Last piece of a toy dinosaur's tail, a broad leaf that sways as the toy walks. The child snaps it into a fork on the segment in front.

Datum: the pivot, a vertical axis; x runs back from it, and heights are from the middle of the fork. The fork's two lugs are 6.4 mm apart, face to face, and spring open a little. Each is 1.1 mm thick and 6.4 mm wide, stands free from x -6.4 on, and ends in a radius of 2.95 mm about the pivot. From each a Ø2.6 pin stands 0.55 mm into the gap; the pins are ramped toward this piece. Between the lugs is a flat web at x -3.3, 10.8 mm wide and 4.2 mm high. The blade must turn freely, stop at 20 degrees each way against that web, and come off with a firm pull. Nothing may reach further back than x 60. Children will bend and drop it. 200,000 a year.

Nothing loads the blade but its own weight, a child's hands and a fall, so it is one ABS injection moulding, parted on its vertical centre plane.

Its barrel is 6.2 mm high, for 0.1 mm of room at each lug, with a radius of 3 mm. A Ø2.8 bore takes both pins and is formed by one slide from above. The gate is on a flat 0.5 mm deep at the barrel's front, so its stub stays clear of the web.

Wings that reach 4.8 mm to each side of the pivot meet the web at 20 degrees. Each stops the swing along its upright front edge, over the web's 4.2 mm of height, and the pins hold the barrel against that push.

To come off with a firm pull, the barrel slopes where the pins leave it. The pins are upright at the front. A square bore edge would catch 0.45 mm on each, and a lug would crack before it let go. So a 45 degree slope runs straight across each end of the barrel, from the bore's front edge up to a ridge about half a millimetre wide behind the gate's flat. It starts 0.2 mm below the pin's tip, because the barrel can drop by its room at the lug. The end stays that low back to the pivot, so that no square edge is left beside the pin's front half. The mould's two halves form both slopes as they open sideways. It takes about 8 N to spread an ABS lug by 0.45 mm; on that slope, with a friction of 0.3, the two then let go at about 30 N. The push at the stop bears on the same slopes, once the barrel has slipped back 0.3 mm, which lets a pushed blade turn about 4 degrees further. The leaf's tip is 36 mm behind the pivot and the wing's edge meets the web 3.9 mm beside it, so the stop holds the swaying blade, but a child who bends the tip past it with about 3 N levers the blade off, and must snap it on again.

The leaf rises backward at 40 degrees and is nearly 20 mm wide. It is 2.9 mm thick along the middle and thins to about 1.5 at its edges. That puts strength where it bends, and the taper is also the draft it needs to leave a mould that opens sideways.

The part in FreeCAD (millimetres):

```python
"""Tail blade. X runs back from the pivot, Z across, and Y up, with the middle of the fork at Y = 75.5."""

import math
import FreeCAD as App
import Part
from FreeCAD import Vector

DRAFT = 1.0
GATE_FLAT = 0.5  # sinks a gate's vestige below a round face that runs past another piece
TAIL_Y = 75.5
TAIL_SWING = 20
TAIL_PIN_D, TAIL_PIN_H = 2.6, 0.55


def lean(depth, draft=DRAFT):
    return abs(depth) * math.tan(math.radians(draft))


def outline(points, inset=0.0, z=0.0):
    """A closed outline through corners (x, y) or (x, y, radius), moved in by inset, at the height z."""
    corners = [Vector(p[0], p[1], z) for p in points]
    n = len(corners)
    hand = math.copysign(1, sum(corners[k - 1].cross(corners[k]).z for k in range(n)))
    ways = [(corners[(k + 1) % n] - corners[k]).normalize() for k in range(n)]
    inward = [Vector(-w.y, w.x, 0) * hand for w in ways]
    corners = [c + (inward[k - 1] + inward[k]) * (inset / (1 + inward[k - 1].dot(inward[k]))) for k, c in enumerate(corners)]
    turns = [math.atan2(ways[k - 1].cross(ways[k]).z, ways[k - 1].dot(ways[k])) for k in range(n)]
    radii = [max(p[2] - inset * hand * math.copysign(1, t), 0.2) if len(p) > 2 else 0 for p, t in zip(points, turns)]
    legs = [r * math.tan(abs(t) / 2) for r, t in zip(radii, turns)]
    fits = [min(1, 0.96 * (corners[(k + 1) % n] - corners[k]).Length / (legs[k] + legs[(k + 1) % n] + 1e-9)) for k in range(n)]
    legs = [leg * min(fits[k - 1], fits[k]) for k, leg in enumerate(legs)]
    edges = []
    for k, c in enumerate(corners):
        if legs[k]:
            middle = c + (ways[k] - ways[k - 1]) * (legs[k] / 2 / (1 + math.cos(turns[k] / 2)))
            edges.append(Part.Arc(c - ways[k - 1] * legs[k], middle, c + ways[k] * legs[k]).toShape())
        edges.append(Part.LineSegment(c + ways[k] * legs[k], corners[(k + 1) % n] - ways[k] * legs[(k + 1) % n]).toShape())
    return Part.Wire(edges)


def plate(points, z0, z1):
    return Part.Face(outline(points, z=z0)).extrude(Vector(0, 0, z1 - z0))


def drafted(points, z0, z1, inset=0.0, edge=0.0, draft=DRAFT):
    """The outline at z0, narrowing toward z1 by the draft; edge bevels the far rim."""
    top, way = inset + lean(z1 - z0, draft), math.copysign(1, z1 - z0)
    levels = [(inset, z0), (top, z1 - way * edge), (top + edge, z1)] if edge else [(inset, z0), (top, z1)]
    return Part.makeLoft([outline(points, *level) for level in levels], True, True)


def box_outline(x0, x1, y0, y1):
    return [(x0, y0), (x1, y0), (x1, y1), (x0, y1)]


def block(x0, x1, y0, y1, z0, z1):
    return Part.makeBox(x1 - x0, y1 - y0, z1 - z0, Vector(x0, y0, z0))


def symmetric(points, half, edge=0.0, draft=DRAFT):
    """A side outline that is drafted both ways from the centre plane."""
    return [drafted(points, 0, s * half, edge=edge, draft=draft) for s in (1, -1)]


def upright(profile):
    """A solid of revolution about the Y axis through corners (r, y)."""
    return Part.Face(outline(profile)).revolve(Vector(0, 0, 0), Vector(0, 1, 0), 360)


MIDDLE_FORK = 3.2
BARREL_R = 3


def tail_barrel(half, wing, neck):
    """The barrel on its neck, with a flat for the gate, and the wings that meet the web at each end of the swing."""
    swing = math.radians(TAIL_SWING)
    front = (wing * math.sin(swing) - BARREL_R - 0.3) / math.cos(swing)
    barrel = upright([(0, TAIL_Y - half), (2.4, TAIL_Y - half + 0.05), (BARREL_R, TAIL_Y - half + 0.5), (BARREL_R, TAIL_Y + half - 0.5), (2.4, TAIL_Y + half - 0.05), (0, TAIL_Y + half)])
    barrel = barrel.cut(block(-2 * BARREL_R, GATE_FLAT - BARREL_R, 60, 90, -BARREL_R, BARREL_R))
    return [barrel, *symmetric(box_outline(front - 0.08, front + 2.4, TAIL_Y - half + 0.6, TAIL_Y + half - 0.6), wing, draft=0.8), *symmetric(box_outline(0, neck, TAIL_Y - half + 0.4, TAIL_Y + half - 0.4), 1.8)]


BLADE_FOOT, BLADE_RAKE = (-2.1, 64.3), 40
BLADE = [(2.5, -4.2, 3), (9, -7.2, 5), (19, -7.2, 2), (21.5, -9.8, 2), (38, -9, 22), (53.5, 0, 3.8), (38, 9, 22), (21.5, 9.8, 2), (19, 7.2, 2), (9, 7.2, 5), (2.5, 4.2, 3)]


def blade_bore():
    return upright([(0, TAIL_Y - MIDDLE_FORK), (TAIL_PIN_D / 2 + 0.1, TAIL_Y - MIDDLE_FORK), (TAIL_PIN_D / 2 + 0.1, 80), (2, 110), (0, 110)])


def pin_slopes():
    """Cut across the barrel's ends: 45 degree slopes before the bore, up which the fork's pins ride when the blade is pulled off. They start 0.2 below the pins' tips, as the barrel can drop by its play."""
    front, low, high = -TAIL_PIN_D / 2 - 0.1, MIDDLE_FORK - TAIL_PIN_H - 0.2, MIDDLE_FORK
    ends = [[(0, TAIL_Y + s * low), (front, TAIL_Y + s * low), (front - (high - low), TAIL_Y + s * high), (0, TAIL_Y + s * high)] for s in (1, -1)]
    return [cut for end in ends for cut in symmetric(end, 5, draft=-DRAFT)]


def tail_blade_solid():
    lie = App.Placement(Vector(*BLADE_FOOT, 0), App.Rotation(Vector(0, 0, 1), BLADE_RAKE) * App.Rotation(Vector(1, 0, 0), -90))
    # the section is drawn as (y, z) and runs along x
    along = App.Placement(Vector(0, 0, 0), App.Rotation(Vector(1, 1, 1), 120))
    section = plate([(-11, -0.7), (0, -1.5), (11, -0.7), (11, 0.7), (0, 1.4), (-11, 0.7)], -1, 56).transformed(along.toMatrix())
    blade = plate(BLADE, -3, 3).common(section).transformed(lie.toMatrix())
    blade = blade.fuse(symmetric([(9, 75.5), (7, 78.5), (8.2, 82.2, 1), (16, 87.4, 20), (32.5, 96.2, 0.5), (31, 93.3)], 1.7, edge=0.7))
    blade = blade.fuse(symmetric([(3.4, 69.8), (3.4, 80, 0.8), (13, 78.6), (12.2, 77)], 3, edge=0.4))
    blade = blade.cut([drafted([(5.2, 73.6, 0.3), (5.2, 78.1, 0.3), (9.6, 77.4, 0.3)], s * 4, 0) for s in (1, -1)])
    return blade.fuse(tail_barrel(MIDDLE_FORK - 0.1, 4.8, 4))


result = tail_blade_solid().cut([blade_bore(), *pin_slopes()]).removeSplitter()
Part.show(result)
```
